A control panel is screwed onto the sloping back of an outdoor robot's hull. This part keeps rain and dust out of the joint, to IP54.

Positions are from the panel's centre, in mm.

1. The panel is flat, 216 × 56, with 3 mm corner radii.
2. The hull opening behind it is 188 × 42, also with 3 mm corners. Two bridges of the hull's sheet, 12 wide, cross it from top to bottom at x ±30. An M4 stud through the middle of each, with a washer like those in point 3, holds the panel flat between its corner screws. Switches and sockets fill it, so nothing may hang into it.
3. Four M4 screws stand at x ±103, y ±22. Round each lies a hard washer, 9 in diameter and 0.8 thick, which sets the gap between panel and hull. The screws go in with threadlocker, which also seals their threads where they pass through the hull; it is renewed each time the panel comes off.
4. The panel comes off for service and must seal again.

Fifty robots a year, one piece in each.

The washers fix the gap at 0.8 mm, so the seal must be soft enough to close to that without bowing the panel. I use closed-cell EPDM foam, 1.2 mm thick when free. It is squeezed by a third and springs back when the panel comes off.

The piece follows the panel's outline and the hull's opening. That gives a band 7 mm wide above and below and 14 mm at the ends.

The washers need 9 mm pockets. At each end only 0.5 mm of foam would remain between pocket and edge, which would tear. So each pocket opens to the end through a mouth 5.5 mm wide. On the inner side 5.1 mm of unbroken foam still separates the washer from the opening.

It is laser-cut from sheet, since 50 a year don't justify a cutting die.

The model, in CadQuery:

```python
"""Rear gasket."""

import cadquery as cq

STOP_WASHER = 9
PANEL_GASKET_FREE = 1.2
REAR_PANEL = (216, 56)
REAR_SCREWS = (206, 44)
REAR_WINDOW = (188, 42)


def rounded_plate(size):
    return cq.Workplane("XY").rect(*size).extrude(PANEL_GASKET_FREE).edges("|Z").fillet(3)


def gasket_outline(size, screws, mouth):
    """A panel's outline, with a pocket that holds each corner's washer and is open to the nearer edge."""
    width, height = screws
    return (
        rounded_plate(size)
        .rarray(width, height, 2, 2)
        .circle(STOP_WASHER / 2)
        .cutBlind(PANEL_GASKET_FREE)
        .rarray(width + 2 * mouth[0], height + 2 * mouth[1], 2, 2)
        .rect(5.5, 5.5)
        .cutBlind(PANEL_GASKET_FREE)
    )


def make_rear_gasket():
    return gasket_outline(REAR_PANEL, REAR_SCREWS, (4, 0)).cut(rounded_plate(REAR_WINDOW))


result = make_rear_gasket()
```
